- Job: guide a robot's cables and hoses through the middle of a closed forearm, where no hand can reach to fix or free them.
- Datum: the wrist pivot; x to the rear along the forearm, y to the far side.
- Two hinged clamps of 50 mm bore hold it, centred on y = -50 at x = 585 and x = 1,290.
- From x = 1,412 to 1,485 it passes through a round opening of 83 mm radius about y = 0.
- A moving steel rod runs beside it. The rod's near face is at y = -20 at x = 1,560 and further off toward the wrist.
- Contents: four 12 mm air hoses, one 11 mm motor cable and two thin signal cables, drawn through after assembly.
- Load: its own weight and the harness, shaken by the arm's motion.
- 300 a year.

Seven lines must be pulled through blind and then stay clear of a moving rod. A smooth round tube does both, so the duct is 6061-T6 tube sawn to length. The saw leaves sharp inner edges, which can cut the hoses and the motor cable's insulation as these are pulled in and later shaken. So the bore's edge is rounded to a 1 mm radius at both ends, which takes half the wall, and the outer edges are deburred.

The clamps ask for 50 mm outside. A 2 mm wall leaves a 46 mm bore. The hoses and the motor cable fill about a third of it, which leaves room for the signal cables and for pulling.

It runs from x = 568 to x = 1,560, 992 mm in all. The front end stops just past its clamp. The rear end reaches 75 mm beyond the opening, so the harness cannot rub on that edge. The tube passes the opening with 8 mm to spare and keeps 5 mm from the rod at its rear end, where the rod is closest.

The part in CadQuery (millimetres):

```python
"""Cable duct, drawn along z: z here is the brief's x, counted from the wrist pivot, and the tube's axis here is the brief's line y = -50."""

import cadquery as cq

DUCT_D = 50
DUCT_WALL = 2
DUCT_ROUND = 1  # radius of the bore's edge at both ends, over which the hoses and cables are pulled; the outer edges are only deburred
DUCT_ENDS = (568, 1560)

piece = (
    cq.Workplane("XY", origin=(0, 0, DUCT_ENDS[0]))
    .circle(DUCT_D / 2)
    .circle(DUCT_D / 2 - DUCT_WALL)
    .extrude(DUCT_ENDS[1] - DUCT_ENDS[0])
    .edges(cq.selectors.RadiusNthSelector(0))
    .fillet(DUCT_ROUND)
)

result = piece
```
